A lunar lander mock-up in a dusty indoor soil bed needs walls round its power distribution board. One a year.

Datum: centre of the board, on top of the deck; x to the right, y to the rear, z up.

- Stands for good on a flat 10 mm aluminium deck plate. The plate is free from x = -110 to 110 and y = -90 to 85.
- Encloses a 160 × 110 mm board whose top lies at z = 13.6, and an earth screw with an 8.5 mm head at x = 88, y = 39.
- Six cables leave to the front through M12 cable glands, in line with the board's plugs at x = ±14, ±42 and ±70. Gland nuts are 18 mm across flats.
- The supply enters from the rear through a panel socket with an M24 thread and a nut 30 mm across flats.
- The open top takes an aluminium flange, fixed for good, for a removable lid.
- Dust must stay out at the walls and corners.

The brief asks for four tight walls on an aluminium deck. Folding sheet would leave a corner seam to weld and seal. A slice of 6061 box extrusion, 200 × 150 × 3 mm, has none, and for one piece it needs only a saw and a drill. It welds to the deck and to the flange.

Inside it measures 194 × 144 mm, which leaves 17 mm all round the board. The earth screw's head stays nearly 5 mm off the side wall.

All openings lie at z = 55. The socket's nut, 35 mm over its corners, then ends about 8 mm below the 80 mm rim and 24 mm above the board, which leaves height for plugs. The six gland holes are 12.5 mm and follow the plugs at 28 mm pitch, so their nuts stand 7 mm apart corner to corner. The socket's hole is 24.5 mm, at x = 44 in the rear wall.

The part in CadQuery (millimetres):

```python
"""Power box."""

import cadquery as cq

BOX_W = 200
BOX_D = 150
BOX_H = 80
BOX_WALL = 3
BOX_PORT_Z = 55
SOCKET_X = 44
BRANCH_PITCH = 28
BRANCHES = {name: BRANCH_PITCH * (k - 2.5) for k, name in enumerate(("arm", "mast", "lid drive", "latch", "lid switch", "stop"))}  # each cable's x, from plug to gland
SOCKET_D = 24
GLAND_D = 12


def box_section(w, h, wall):
    """A square-cornered aluminium box extrusion."""
    return cq.Workplane("XY").rect(w, h).rect(w - 2 * wall, h - 2 * wall)


glands = (
    cq.Workplane("XZ", origin=(0, -BOX_D / 2, 0))
    .pushPoints([(x, BOX_PORT_Z) for x in BRANCHES.values()])
    .circle((GLAND_D + 0.5) / 2)
    .extrude(-BOX_WALL)
)
socket = (
    cq.Workplane("XZ", origin=(0, BOX_D / 2, 0))
    .center(SOCKET_X, BOX_PORT_Z)
    .circle((SOCKET_D + 0.5) / 2)
    .extrude(BOX_WALL)
)

result = box_section(BOX_W, BOX_D, BOX_WALL).extrude(BOX_H).cut(glands).cut(socket)
```
